- Stands between a ball bearing and a belt pulley on a robot's vertical wrist spindle, and turns with them.
- Datum: the bearing's upper face.
- The spindle is 25 mm across in the bearing and steps down to 20 mm at 0.5 mm below the datum.
- The bearing's inner ring reaches from 25 to 28.8 mm diameter, with a 0.3 mm chamfer at its bore.
- A fixed housing web surrounds the space up to 1.5 mm above the datum, with a 33.5 mm hole.
- The pulley above has a 20 mm bore, a 27 mm boss and wider flanges, which start 0.5 mm above the boss's lower face. It must run clear of the web.
- A lock nut clamps the stack; take 3 kN.
- 300 a year.

Set straight on the bearing, the pulley's flanges would run into the web, which stands 1.5 mm higher. A ring 2 mm thick lifts the pulley's boss 0.5 mm above the web, and the flanges 1 mm.

The ring also bridges the step in the spindle. Its bore of 20.1 mm centres on the smaller diameter, while its outside diameter of 28 mm covers most of the inner ring's face. The pulley's 27 mm boss alone would catch only a narrow band of it. In the web's hole 2.75 mm stays free all round.

On the bearing's face, outside its 0.3 mm chamfer, the clamp presses with 3,000 / 101 = 30 MPa. C45 is ample. The ring is turned from bar and parted off, with 0.3 mm chamfers on one end. The parted end is then faced parallel to the other within 0.01 mm and deburred, for a skew ring would bend the spindle as the nut is tightened.

The model, in FreeCAD:

```python
"""Wrist spacer."""

import math
import FreeCAD as App
import Part
from FreeCAD import Vector

B6805 = (25, 37, 7)
B6804 = (20, 32, 7)
WRIST_SPACER_L = 2


def spacer_ring(bearing, length, shaft=None):
    inside, outside = (shaft or bearing[0]) + 0.1, math.floor(ring_shoulder(bearing))
    bore = Part.makeCylinder(inside / 2, length + 2, Vector(0, 0, -1))
    ring = Part.makeCylinder(outside / 2, length).cut(bore)
    top_edges = [e for e in ring.Edges if abs(e.CenterOfMass.z - length) < 1e-4]
    return ring.makeChamfer(0.3, top_edges)


def ring_shoulder(bearing):
    return bearing[0] + 0.32 * (bearing[1] - bearing[0])


spacer = spacer_ring(B6805, WRIST_SPACER_L, B6804[0])

result = spacer
Part.show(result)
```
